This compound gear takes the drive from the motor in a small servo. It spins fastest of the moulded gears, 3,500 rpm unloaded, and passes 0.012 N m at stall. Datum: its underside, on its axis.

It runs free on a fixed steel pin of 1.2 mm, between a thrust face 3.2 mm across at z = -0.1 and another gear at z = 3.6. Its wheel sits in a round pit of 15.9 mm.

Both mates turn on one axis, 9.0 mm away. The brass motor pinion has 10 teeth, module 0.3, 20 degrees, shift +0.4, and spans z = -0.4 to 1.6. The acetal wheel that this gear drives has 50 teeth, module 0.3, 25 degrees, shift -0.25, teeth 0.06 mm thin, and spans z = 1.6 to 3.1. Each mesh reduces 5:1 with 0.04 mm of backlash.

Greased, in a closed case, but the air may be damp. We need 200,000 a year.

Speed is high and load small, so plain nylon does: it runs quietly on brass and is a different material from the acetal wheel. Injection moulding forms both sets of teeth in one mould half, so they stay concentric.

The wheel has 50 teeth and is 1.1 mm thick, which leaves 0.5 mm to the wheel above. The 10-tooth pinion runs the full 3.5 mm height. Its shift of +0.25 matches the mate, and its teeth are 0.02 mm thicker than standard because nylon is the weaker side.

Nylon grows by 0.5 to 0.8% in room air, about 0.04 to 0.06 mm on the wheel's radius. The wheel is therefore moulded 0.04 mm small on the radius, so that the mesh does not bind in use. The bore is 1.23 mm, 0.03 over the pin; its core pin must be matched after trial shots. Three dimples under the web, outside the thrust face, sink the gate stubs.

CAD program (build123d, mm):

```python
"""First gear."""

from collections import namedtuple
from math import acos, cos, pi, radians, sin, tan
from build123d import *

BASE_H = 4.5
MIDDLE_H = 16
DECK_Z = BASE_H + MIDDLE_H
Stage = namedtuple("Stage", "module pinion wheel shift pressure_angle thinning")
STAGE_1 = Stage(0.3, 10, 50, 0.4, 20, 0)
STAGE_2 = Stage(0.3, 10, 50, 0.25, 25, -0.02)
BACKLASH = 0.04
END_PLAY = 0.1  # at each thrust face
WHEEL_GAP = 0.5  # between wheels that overlap; their end play takes 0.3 of it at most
GEAR_BORE = 1.23  # from a ground core pin, picked to size after trial shots
GATES = 3  # evenly round each gear, off its thrust faces; on the flat wheels dimples sink their stubs
DIMPLE_D = 1.5
DIMPLE_H = 0.3
THRUST_H = 0.7
GEAR_1_FACE = 1.1
GEAR_1_SWELL = 0.04  # its wheel is moulded so much under size on the radius, since nylon grows in damp air
GEAR_1_GATE_R = 3.4
GEAR_2_FACE = 1.5
GEAR_1_Z = DECK_Z + THRUST_H + END_PLAY
GEAR_2_Z = GEAR_1_Z + GEAR_1_FACE + WHEEL_GAP
GEAR_3_Z = GEAR_2_Z + GEAR_2_FACE + WHEEL_GAP
GEAR_1_H = GEAR_3_Z - END_PLAY - GEAR_1_Z
UP = (Align.CENTER, Align.CENTER, Align.MIN)


def polar(radius, angle):
    return radius * cos(angle), radius * sin(angle)


def gear_outline(stage, teeth, shift, thinning, turn):
    """Involute teeth with round roots; at turn = 0 a tooth points along +x."""
    module, alpha, pitch = stage.module, radians(stage.pressure_angle), 2 * pi / teeth
    base = module * teeth / 2 * cos(alpha)
    tip = module * (teeth / 2 + 1 + shift)
    root = tip - 2.25 * module
    start = max(base, root + 0.3 * module)

    def half(radius):
        at = acos(base / radius)
        return (pi / 2 + 2 * shift * tan(alpha) - thinning / module) / teeth + tan(alpha) - alpha - tan(at) + at

    flank = [(r, half(r)) for r in (start, (start + tip) / 2, tip)]
    with BuildSketch() as outline:
        with BuildLine():
            for k in range(teeth):
                a = (k + turn) * pitch
                ThreePointArc(*[polar(r, a - h) for r, h in flank])
                ThreePointArc(polar(tip, a - half(tip)), polar(tip, a), polar(tip, a + half(tip)))
                ThreePointArc(*[polar(r, a + h) for r, h in flank[::-1]])
                ThreePointArc(polar(start, a + half(start)), polar(root, a + pitch / 2), polar(start, a + pitch - half(start)))
        make_face()
    return outline.sketch


def wheel_outline(stage, undersize=0.0):
    return gear_outline(stage, stage.wheel, -stage.shift - undersize / stage.module, BACKLASH - stage.thinning, 0)


def pinion_outline(stage, turn=0.5):
    return gear_outline(stage, stage.pinion, stage.shift, stage.thinning, turn)


def gate_places(radius):
    return [polar(radius, 2 * pi * k / GATES) for k in range(GATES)]


def bore_outline(diameter, z0, z1, lead_in):
    """Half section of a bore that has a lead-in at z0, for a revolve."""
    way = 1 if z1 > z0 else -1
    with BuildSketch(Plane.XZ) as half:
        Polygon((0, z0), (diameter / 2 + lead_in, z0), (diameter / 2, z0 + way * lead_in), (diameter / 2, z1), (0, z1), align=None)
    return half.sketch


def bore(diameter, z0, z1, lead_in):
    with BuildPart() as tool:
        revolve(bore_outline(diameter, z0, z1, lead_in), Axis.Z)
    return tool.part


with BuildPart() as gear:
    extrude(wheel_outline(STAGE_1, GEAR_1_SWELL), GEAR_1_FACE)
    extrude(pinion_outline(STAGE_2), GEAR_1_H)
    add(bore(GEAR_BORE, 0, GEAR_1_H, 0.2), mode=Mode.SUBTRACT)
    with Locations(*gate_places(GEAR_1_GATE_R)):
        Cylinder(DIMPLE_D / 2, DIMPLE_H, align=UP, mode=Mode.SUBTRACT)

result = gear.part
```
